Four grinding and buffing wheels in a polishing machine are each held on a spindle between two flanges. This is the one that comes off to change a wheel.

Zero is the face of the fixed inner flange, which is 135 mm across.

- The wheel has a 32 mm bore and a 30 mm thick hub, from 0 to 30 mm.
- A cloth buff's hub can settle by up to 7 mm, and must stay clamped.
- The spindle is 25 mm in diameter, ends at 27 mm and has an M10 thread in its end.
- An 8 mm wide key on the spindle reaches to 23 mm and stands out to 15.5 mm radius.
- The wheel must run centred, and its slipping must not undo the end screw.
- Up to 2,100 rpm and 25 N m.
- 400 a year.

The flange has to centre the wheel, clamp it and turn with the spindle. One turned piece of C45 does all three; a slot is then milled for the key.

A sleeve, 31.96 mm outside and 25.04 inside, fills the gap between spindle and wheel from 10 to 30 mm. Its 8.04 mm slot takes the key, so the flange cannot turn against the end screw when the wheel slips.

The disc is 135 mm across, like its partner, and 11 mm thick. Its 6 mm end wall, with an 11 mm hole, takes the screw's pull.

The settling buff sets the lengths. The bore's floor is at 35 mm, 8 mm beyond the spindle's end, and the sleeve starts 10 mm from the inner flange. After 7 mm of travel 1 and 3 mm are left, so the screw still clamps the wheel. The slot's end then just reaches the key, so 7 mm is the limit.

CAD program (OpenSCAD, mm):

```openscad
// Outer flange. The inner flange's face, the brief's zero, lies at z = 215 here.

$fn = 192;
eps = 0.01;

PLAY = 0.04;  // off the sleeve's outside diameter, and added to its bore and to the slot's width
LEAD = 0.5;  // lead-in chamfer
WHEEL_Z = 215;
WHEEL_WEB = 30;
SPINDLE_KEY = 8;
WHEEL_BORE = 32;
SLEEVE_Z = 225;

sleeve_r = (WHEEL_BORE - PLAY) / 2;
bore_r = (25 + PLAY) / 2;
flange_r = 135 / 2;
flange_z = WHEEL_Z + WHEEL_WEB;
rim_chamfer = 2;

// Half section: radius, z
OUTER_FLANGE = [
    [bore_r, SLEEVE_Z + LEAD],
    [bore_r + LEAD, SLEEVE_Z],
    [sleeve_r - LEAD, SLEEVE_Z],
    [sleeve_r, SLEEVE_Z + LEAD],
    [sleeve_r, flange_z],
    [flange_r, flange_z],
    [flange_r, 256 - rim_chamfer],
    [flange_r - rim_chamfer, 256],
    [11 / 2, 256],
    [11 / 2, 250],
    [bore_r, 250]
];

module oblong(u0, u1, v0, v1, r) {
    offset(r = r) offset(delta = -r)
        translate([u0, v0]) square([u1 - u0, v1 - v0]);
}

// Key slot through the sleeve's wall, up to the flange's face
module sleeve_slot() {
    translate([0, 0, flange_z])
        mirror([0, 0, 1])
            linear_extrude(flange_z - SLEEVE_Z + eps)
                oblong(6, 23, -(SPINDLE_KEY + PLAY) / 2, (SPINDLE_KEY + PLAY) / 2, 3.5);
}

difference() {
    rotate_extrude() polygon(OUTER_FLANGE);
    sleeve_slot();
}
```
